Design the large spur gear on the hollow input of a wrist reducer; we need 400 a year. It meshes with an 18-tooth pinion of module 0.8 and 20° pressure angle, on a centre distance of 30 mm.

Zero is the shoulder on the reducer's input. From there the seat is 39.00 mm in diameter and 8 mm long. The input's bore is 36 mm, and must stay open for a cable tube. The gear room is 50 mm across and its roof lies 9 mm from the shoulder. The pinion's teeth cover the same 8 mm.

The gear passes at most 1.13 N m at up to 2,100 rpm, in grease, and reverses constantly. The input can be backed up from behind during fitting, with up to 2 kN.

The centre distance fixes the teeth: 2 × 30 / 0.8 − 18 = 57. The tip diameter is 47.2 mm, inside the 50 mm room.

Between the 39 mm seat and the tooth roots only 2.3 mm of rim is left, too little for a key or a set screw. The gear is therefore pressed on: the bore is 38.95 mm, 0.05 mm under the seat. For two thin steel rings, the rim from 39 to 43.6 mm and the input from 36 to 39 mm, that gives a pressure of about 0.05 / 39 × 210,000 / (9.0 + 12.5) = 12.5 N/mm². Over the 7 mm between the chamfers, at a friction of 0.1, the grip is 0.1 × 12.5 × π × 39 × 7 = 1,070 N. It resists about 1,070 × 0.0195 = 21 N m of slip, against 1.13 N m needed. At a friction of 0.15 the gear goes on with 1.6 kN, within the 2 kN allowed.

It is 8 mm wide, the full seat, and stops on the shoulder with 1 mm left to the roof. The blank is turned from 42CrMo4 and hobbed, and the teeth are induction hardened for wear. The bore is ground afterwards, because hardening moves it. Teeth are thinned by 0.06 mm for running clearance, and both mouths of the bore are chamfered.

The model, in CadQuery:

```python
"""Twist gear. Its axis is z. The end that stops on the input's shoulder, the brief's zero, lies at z = -46, and the room's roof is above."""

import math
import cadquery as cq

LEAD = 0.5  # lead-in of seats, spigots and shaft ends
GEAR_GRIP = 0.05
BACKLASH = 0.06  # off the thickness of a gear's tooth


def polar(r, angle, centre=(0, 0)):
    return centre[0] + r * math.cos(math.radians(angle)), centre[1] + r * math.sin(math.radians(angle))


def flank_points(module, teeth, backlash, steps=4):
    """One flank of an involute tooth from root to tip, as (radius, angle from the tooth's middle)."""
    pitch = module * teeth / 2
    base, root, tip = pitch * math.cos(math.radians(20)), pitch - 1.25 * module, pitch + module
    involute = lambda r: math.sqrt(max((r / base) ** 2 - 1, 0)) - math.acos(min(base / r, 1))
    half = (math.pi * module / 2 - backlash) / (2 * pitch) + involute(pitch)
    low = max(base, root)
    return [(r, math.degrees(half - involute(r))) for r in [root] * (root < base) + [low + (tip - low) * k / steps for k in range(steps + 1)]]


def spur_teeth(module, teeth, z0, z1):
    """A spur gear's disc, with a tooth on +x."""
    side = flank_points(module, teeth, BACKLASH)
    outline = cq.Workplane("XY", origin=(0, 0, z0)).moveTo(*polar(side[0][0], -side[0][1]))
    for k in range(teeth):
        turn = 360 * k / teeth
        rising, falling = [polar(r, turn - a) for r, a in side], [polar(r, turn + a) for r, a in side[::-1]]
        if k > 0:
            outline = outline.lineTo(*rising[0])
        outline = (
            outline.spline(rising[1:], includeCurrent=True)
            .lineTo(*falling[0])
            .spline(falling[1:], includeCurrent=True)
        )
    return outline.close().extrude(z1 - z0)


J6_MODULE = 0.8
J6_WHEEL_TEETH = 57
J6_MESH_TOP = -38
J6_MESH_WIDTH = 8
J6_INPUT_D = 39

J6_MESH_BOTTOM = J6_MESH_TOP - J6_MESH_WIDTH

gear = (
    spur_teeth(J6_MODULE, J6_WHEEL_TEETH, J6_MESH_BOTTOM, J6_MESH_TOP)
    .faces(">Z")
    .workplane(origin=(0, 0, J6_MESH_TOP))
    .hole(J6_INPUT_D - GEAR_GRIP)
    .edges("%CIRCLE")
    .chamfer(LEAD)
)

result = gear
```
